A stepped table rises into the bottom of a 1560 °C furnace chamber, and this ring surrounds it there, stops the glow and carries the chamber's lining. With z = 0 at the underside of the metal floor, the shut table has steps of Ø140 up to z 7, Ø120 to 16, Ø93 to 28, Ø78 to 45 and Ø68 to 49.5, and may stand 1 mm off the axis; a steel seat with a 143 bore supports the ring at z 0. The floor and a pad on it have a 166 bore up to z 23, a backing cylinder of 172 bore begins at z 36, the lining, Ø171.6, stands at z 46, and a can of 222.4 bore encloses it all; 400 a year.

Contact with the table would crumb fibre onto the work, and a wide gap would let heat out. Each bore is therefore 3 mm larger than its table step, and the lower three end 1.5 above it. With the table 1 mm off the axis, and the ring 0.2 off the other way by its play in the floor, 0.3 is still free. The bores are Ø143, 123, 96 and 81, and the corners between them block any straight line from chamber to seat.

Ceramic fibre board stands the temperature, insulates and weighs little. It is soft, so walls stay thick: the thinnest, at the foot, is 11.3 mm. Labyrinth and lower spigot are milled in one set-up, which keeps the steps concentric with the floor's opening.

Outside there are three diameters. A Ø165.6 spigot centres in the floor. A Ø222 flange, 13 mm thick, lies on the pad and carries the backing. A Ø171.6 neck rises 10 mm inside the backing cylinder, so the joint under the lining doesn't run straight out to the can.

CAD program (CadQuery, mm):

```python
"""Mouth ring. Its steps and the table's make a labyrinth."""

import cadquery as cq

HEAD_Z = 429
SEAT_T = 3
HEAD_FLOOR_T, HEAD_OPENING = 8, 166
HEAD_FLOOR_Z = HEAD_Z + SEAT_T
TABLE_STEPS = [(140, 10), (120, 19), (93, 31), (78, 48), (68, 52.5)]  # diameter, top; counted from the table's foot, which lies SEAT_T below z = 0 when shut
LABYRINTH = 1.5
FIBRE_PLAY = 0.4
CHAMBER_Z = 478
LINER_D = 172
JACKET_D = 222
STAGGER = 10
FLOOR_PAD_T = 15


def disc(d, z0, z1):
    return cq.Workplane("XY", origin=(0, 0, z0)).circle(d / 2).extrude(z1 - z0)


height = CHAMBER_Z - HEAD_FLOOR_Z
ring = (
    disc(HEAD_OPENING - FIBRE_PLAY, 0, height)
    .union(disc(JACKET_D, HEAD_FLOOR_T + FLOOR_PAD_T, height - STAGGER))
    .union(disc(LINER_D - FIBRE_PLAY, height - STAGGER, height))
)
for d, top in TABLE_STEPS[:-1]:
    ring = ring.cut(disc(d + 2 * LABYRINTH, 0, top + LABYRINTH - SEAT_T))

result = ring
```
